- Job: the lowest member of a clamp that holds a ring-shaped bundle of water tubes in a generator's oil pot.
- Datum: radius from the ring's centre, and height from this part's underside.
- Five thin-walled tubes, 35 mm outside, cross it square at radii 534, 588, 642, 696 and 750 mm, with their axes 27.5 mm up.
- M8 studs rise from it at radii 559, 615, 669 and 723 mm. Each pulls up with 2,500 N; the tubes press down with the same total.
- It stands on two feet, each fixed by an M10 bolt from above with a 20 mm washer, at radii 495 and 789 mm.
- The next clamp member starts 40.5 mm up and must never touch it.
- Hot oil, 0 to 80 °C, with vibration.
- 600 a year.

The studs pull up between tubes that push down, so this is a short-span beam. I use 25 x 18 mm mild steel bar, sawn to 326 mm, which carries it 16 mm past each foot bolt.

Five round seats, 8 mm deep, are end-milled in the top. At 35.3 mm diameter they are 0.3 mm over the tube, so their flanks support the thin wall instead of letting it spread. Under a seat 10 mm of steel is left. If the tubes press equally, the middle seat sees about 2,000 × 162 − 2,500 × 108 = 54,000 N mm, and 54,000 / 417 mm³ = 130 MPa, under the 225 MPa yield of S235 bar this thick.

The four stud holes are tapped M8 right through, over two diameters of thread, so no nut is needed underneath. The foot holes are 11 mm, clear for M10. Zinc plating guards the bar in store and in oil.

The part in OpenSCAD (millimetres):

```openscad
// Bottom bar.

$fn = 96;

TUBE_D = 35;
PITCH = 54;  // between tubes
ROW = [for (n = [0:4]) 750 - n * PITCH];
BAR_W = 25;
BAR_H = 18;
SEAT_D = TUBE_D + 0.3;  // squeezed by 0.1, the tube bears on the seat's flanks, 57 degrees from its lowest point
SEAT = 8;
INNER_OVERHANG = 19;  // of the clamp's uppermost member, past the tube axis at 588
SOCKET_ROOM = 10;  // from the innermost stud to the end of that member, for a socket on the stud's nut
BOLT_R = concat([for (n = [0:2]) ROW[n] - PITCH / 2], [ROW[3] - INNER_OVERHANG - SOCKET_ROOM]);
FOOT_W = 32;
FOOT_OUT = 39;
FOOT_R = [ROW[4] - FOOT_OUT, ROW[0] + FOOT_OUT];
BOTTOM_ENDS = [FOOT_R[0] - FOOT_W / 2, FOOT_R[1] + FOOT_W / 2];
M8 = 8;
HOLE_M10 = 11;
eps = 0.1;

// A radial bar on z = 0, with tube seats in its top.
module seated_bar(ends, high, seat, above) {
    rotate([90, 0, 0])
        linear_extrude(BAR_W, center = true)
            difference() {
                translate([ends[0], 0])
                    square([ends[1] - ends[0], high]);
                for (r = above)
                    translate([r, high - seat + SEAT_D / 2])
                        circle(d = SEAT_D);
            }
}

module hole(d) {
    translate([0, 0, -eps])
        cylinder(d = d, h = BAR_H + 2 * eps);
}

difference() {
    seated_bar(BOTTOM_ENDS, BAR_H, SEAT, above = ROW);
    for (r = BOLT_R)
        translate([r, 0, 0])
            hole(M8);  // tapped for the stud bolts
    for (r = FOOT_R)
        translate([r, 0, 0])
            hole(HOLE_M10);
}
```
